Below each hollow folding arm of a small quadcopter, a cover has to hide two 0.6 mm motor leads, close in the motor, carry a foot and keep the arm at either end of its swing. From the pivot axis and the fork's lower face, the arm's 6.1 mm wide underside lies 1.35 mm up and leaves 0.65 mm more near the pivot, tapering to nothing 13 mm out, where the arm's channel for the leads is 3.2 mm wide; from 14.2 mm out the underside rises again, to some 0.2 mm outboard of the motor; the 7 mm motor stands 19 mm out with its base 4.5 mm down, and a rib 1.2 mm wide outboard of it ends 5.3 mm from its axis and 11.0 mm up. The fork has dimples 0.37 mm deep at 3.2 mm radius, the foot's 2.2 mm neck is 1.15 mm long from 10.9 mm down and brings 5 N, a removable guard's 9.4 mm ring clicks on 1.5 mm down, and the motor's reaction peaks at 2 N mm; 1,200,000 a year.

One ABS moulding does all four jobs, which saves a separate spring at 1.2 million a year.

The plate is 1.25 mm thick and free from 13 mm out to its tip, where it narrows to 2.7 mm and carries a bump. On the fork's face the bump is lifted 0.65 mm and presses with about 4.5 N. Over 35° flanks at 3.2 mm radius, with friction, that makes some 18 N mm, well above the motor's 2 and easy for a thumb. In the shallow dimple it stays sprung.

The cup round the motor has a duct for the leads and a groove on each side for the guard. A loop snaps over the arm's rib. The ledges under the motor stop 0.2 mm short of it, so that the loop can be pressed past the rib. The foot's neck passes a 2.3 mm hole in a floor 1.15 mm thick.

The model, in build123d:

```python
"""Arm cover. x runs from the pivot axis to the motor; z = 0 is the ground under the feet, and the fork's lower face lies at z = 14.6."""

import math
from build123d import *

WALL = 1
STOUT = 1.15  # floor that the foot's neck passes through
DRAFT = 1
PLAY = 0.1
FORK_LOW = 14.6
FORK_HIGH = 19.5
DETENT_R, DETENT_D, DETENT_H, DETENT_RAMP = 3.2, 1.7, 0.75, 35  # the bump on the cover's finger
DETENT_CONE = 0.4
FINGER_W = 2.7
FINGER_ROOT = 13
COVER_T = 1.25
ARM_L, ARM_W, ARM_ROOT = 19, 6.1, 4.5
ARM_BOTTOM, ARM_TOP = FORK_LOW + PLAY, FORK_HIGH - PLAY
ARM_SPLIT = ARM_BOTTOM + COVER_T
DRAIN_AT, DRAIN_D = (5.3, 1.9), 0.8
CHANNEL_W = 3.2
POD_R, POD_TOP, LOOP_REACH, LOOP_W = 4.5, 27.1, 5.8, 3.7
CATCH_W = 1.2
CATCH_TOP = 25.6
SNAP_ROOM = 0.2
CUP_R, CUP_BOTTOM, CUP_VENT_ANGLE, DUCT_R, DUCT_W = 4.55, 6.6, 65, 5.6, 5
ANKLE_D = 5.7
ANKLE_Z = 3.7
FOOT_NECK = 2.2
FOOT_BARB = 3
MOTOR_L = 16
MOTOR_Z = POD_TOP - WALL
COLLAR_R = 5.45
COLLAR_WALL = 0.75
COLLAR_Z = ARM_BOTTOM - 1.6  # where the guard's ring clicks on
SNAP_Y, SNAP_LAND, SNAP_RAMP = 4.3, 0.3, 30  # a ridge on each side of the collar clicks into a groove of the cup
UP = (Align.CENTER, Align.CENTER, Align.MIN)


def level(z):
    return Plane.XY.offset(z)


def block(x, y, z0, z1, draft=0):
    """A rib or pocket over the ranges x and y at z0, which narrows by its draft on the way to z1."""
    with BuildPart() as solid:
        with BuildSketch(level(z0)):
            with Locations((sum(x) / 2, sum(y) / 2)):
                Rectangle(abs(x[1] - x[0]), abs(y[1] - y[0]))
        extrude(amount=z1 - z0, taper=draft)
    return solid.part


def post(at, d, z0, z1, draft=DRAFT):
    """A boss or core pin, d across at z0, which narrows by its draft on the way to z1."""
    r = d / 2 - abs(z1 - z0) * math.tan(math.radians(draft))
    with BuildPart() as solid:
        with Locations((*at, min(z0, z1))):
            if draft:
                Cone(*((d / 2, r) if z1 > z0 else (r, d / 2)), abs(z1 - z0), align=UP)
            else:
                Cylinder(r, abs(z1 - z0), align=UP)
    return solid.part


def detent_cone(at, tip):
    """The point of the detent's bump, with its tip at that height."""
    return post(at, DETENT_D, tip + DETENT_CONE, tip, 90 - DETENT_RAMP)


def beam_outline(z):
    """Eye, beam and pod, seen from above."""
    with BuildSketch(level(z)) as outline:
        Circle(ARM_W / 2)
        Rectangle(ARM_L, ARM_W, align=(Align.MIN, Align.CENTER))
        with Locations((ARM_L, 0)):
            Circle(POD_R)
    return outline.sketch


def drains():
    return [post((DRAIN_AT[0], s * DRAIN_AT[1]), DRAIN_D, ARM_BOTTOM, ARM_TOP, 0) for s in (1, -1)]


def cup(inset=0):
    """The motor's cup with the duct for its leads; with an inset, the room in it."""
    top = ARM_SPLIT if inset else ARM_BOTTOM
    with BuildPart() as solid:
        add(post((ARM_L, 0), 2 * (CUP_R - inset * 0.92), top, CUP_BOTTOM + inset, 0.6))
        add(block((ARM_L - DUCT_R + inset, ARM_L), (inset - DUCT_W / 2, DUCT_W / 2 - inset), top, CUP_BOTTOM + inset, 0.6))
        if not inset:
            fillet([e for e in solid.edges() if e.center().X < ARM_L - DUCT_R + 0.3 and e.length > 8], 1)
            chamfer(solid.edges().group_by(Axis.Z)[0], 0.4)
    return solid.part


def cup_vents():
    return [Location((ARM_L, 0, 0), (0, 0, 180 + s * CUP_VENT_ANGLE)) * block((3.1, 6), (-1, 1), CUP_BOTTOM - 1, MOTOR_Z - MOTOR_L - 1) for s in (1, -1)]


def loop_window():
    """The opening in the cover's loop, which the arm's catch stands in."""
    half = CATCH_W / 2 + 0.15
    return block((ARM_L + POD_R + 0.06, ARM_L + LOOP_REACH + 0.5), (-half, half), ARM_BOTTOM, CATCH_TOP, DRAFT / 2)


def snap_ridges(x):
    """The ridges in the guard's collar, and their grooves in the cup, round a pod at x."""
    rise = (COLLAR_R - COLLAR_WALL + 0.1 - SNAP_Y) / math.tan(math.radians(SNAP_RAMP))
    with BuildPart() as ridge:
        with BuildSketch(Plane.YZ.offset(x)):
            with Locations((SNAP_Y, COLLAR_Z)):
                Trapezoid(SNAP_LAND + 2 * rise, COLLAR_R - COLLAR_WALL + 0.1 - SNAP_Y, SNAP_RAMP, rotation=90, align=(Align.CENTER, Align.MAX))
        extrude(amount=2.2, both=True)
    return [ridge.part, ridge.part.mirror(Plane.XZ)]


with BuildPart() as cover:
    extrude(beam_outline(ARM_BOTTOM), COVER_T)
    chamfer([e for e in cover.edges().group_by(Axis.Z)[0] if e.geom_type == GeomType.LINE and e.length > 10], 0.25)
    add(block((-ARM_W, ARM_ROOT + PLAY), (-ARM_W, ARM_W), ARM_BOTTOM, ARM_SPLIT), mode=Mode.SUBTRACT)
    add(block((DETENT_R - 1, ARM_ROOT + PLAY), (-FINGER_W / 2, FINGER_W / 2), ARM_BOTTOM, ARM_SPLIT))  # the finger's tip lies in the fork
    tip = ARM_BOTTOM - DETENT_H
    add([post((DETENT_R, 0), DETENT_D, ARM_BOTTOM, tip + DETENT_CONE, 0), detent_cone((DETENT_R, 0), tip)])  # drawn unsprung; it clicks into the lug
    with BuildPart() as key:  # a close fit in the arm's channel, so that the finger cannot turn aside
        add(block((FINGER_ROOT, FINGER_ROOT + 1.2), (-CHANNEL_W / 2, CHANNEL_W / 2), ARM_SPLIT, ARM_SPLIT + 0.7))
        chamfer(key.edges().filter_by(Axis.X).group_by(Axis.Z)[-1], 0.25)
    add(cup())
    add(snap_ridges(ARM_L), mode=Mode.SUBTRACT)
    with BuildPart() as ankle:
        add(post((ARM_L, 0), ANKLE_D, CUP_BOTTOM, ANKLE_Z, 2))
        fillet(ankle.edges().group_by(Axis.Z)[0], 0.4)
    add(block((ARM_L, ARM_L + LOOP_REACH), (-LOOP_W / 2, LOOP_W / 2), ARM_BOTTOM, ARM_SPLIT))
    with BuildPart() as loop:
        add(block((ARM_L + POD_R + PLAY, ARM_L + LOOP_REACH), (-LOOP_W / 2, LOOP_W / 2), ARM_SPLIT, CATCH_TOP + 1.3, DRAFT / 2))
        chamfer(loop.edges().group_by(Axis.Z)[-1].sort_by(Axis.X)[0], 0.4)
    add([cup(WALL), loop_window()], mode=Mode.SUBTRACT)
    for angle in (-60, 60):  # these end 0.2 mm under the motor's rim, and catch it if it slips
        add(Location((ARM_L, 0, 0), (0, 0, angle)) * block((2.6, 3.9), (-0.6, 0.6), CUP_BOTTOM + WALL / 2, MOTOR_Z - MOTOR_L - SNAP_ROOM))
    add(post((ARM_L, 0), FOOT_NECK + PLAY, ANKLE_Z, CUP_BOTTOM, 0), mode=Mode.SUBTRACT)  # the foot's barb is pushed through here
    add(post((ARM_L, 0), FOOT_BARB + 0.3, CUP_BOTTOM + WALL, ANKLE_Z + STOUT), mode=Mode.SUBTRACT)
    add(cup_vents() + drains(), mode=Mode.SUBTRACT)

result = cover.part
```
